We need a lid for the small oil cup on the side of a tool release cylinder. It keeps coolant mist and chips out of the hydraulic oil and carries the filler breather.

The cup is moulded in PP. Take the centre of its rim and the rim's top face as datum. The rim measures 47.8 x 66.3 mm outside with 8 mm corners, and its opening is 43.3 x 61.8 mm. The cylinder's barrel stands 24.7 mm from the centre, beyond one long side, and mustn't be touched.

The breather sits upright in the centre. It has a G1/4 thread 7 mm long under a hexagon 17 mm across flats, and comes out whenever oil is topped up, so the lid itself never has to open. There is no pressure in the cup; the load is the spanner on the breather. Volume is 4,000 a year.

Oil goes in through the breather's hole, so the lid can be welded on for good, which leaves no gap at the rim for mist to creep through. It is injection moulded in PP because the cup is PP and the two must melt together.

A tongue 3 mm deep and 43.2 x 61.7 mm at its root drops into the opening with about 0.1 mm of play in all, and locates the lid for welding. Outside it, a shoulder 1.65 mm wide rests on the rim. The lid is 46.5 x 65 mm, inside the rim's outline and 1.5 mm clear of the barrel.

The lid is 5.5 mm high but hollow from below, which leaves a 2.2 mm top; a solid block would cool slowly and sink. That top is too thin for the breather, so a central boss gives 8 mm of G1/4 thread, formed by a core that unscrews. The boss ends in a seat 20.6 mm across, enough for the hexagon's 19.6 mm corners. The outer sides have 2° of draft.

The model, in CadQuery:

```python
"""Cup lid."""

import cadquery as cq

G14 = 13.16
DRAFT = 2
CUP_WALL = 2.2
LID_H = 5.5
CUP_RIM = (47.5, 66, 8)


def rounded(width, height, radius):
    return cq.Sketch().rect(width, height).vertices().fillet(radius)


def turned(*points):
    """A solid of revolution about z through (diameter, z) points."""
    section = [(d / 2, z) for d, z in points]
    return cq.Workplane("XZ").polyline(section).close().revolve(360, (0, 0, 0), (0, 1, 0))


deep, wide, corner = CUP_RIM
lid = (
    cq.Workplane("XY")
    .placeSketch(rounded(deep - 1, wide - 1, corner - 0.5))
    .extrude(LID_H, taper=DRAFT)
)
# the tongue that locates it for welding
tongue = (
    cq.Workplane("YX")
    .placeSketch(rounded(wide - 4.3, deep - 4.3, corner - CUP_WALL))
    .extrude(3, taper=DRAFT)
)
pocket = (
    cq.Workplane("XY", origin=(0, 0, -3))
    .placeSketch(rounded(deep - 7, wide - 7, corner - 3.5))
    .extrude(3 + LID_H - CUP_WALL, taper=1)
)
boss = turned((0, -1), (18, -1), (18.4, LID_H - 1), (21, LID_H - 1), (20.6, LID_H + 1.5), (0, LID_H + 1.5))
bore = cq.Workplane("XY", origin=(0, 0, -1)).circle(G14 / 2).extrude(LID_H + 2.5)

result = lid.union(tongue).cut(pocket).union(boss).cut(bore)
```
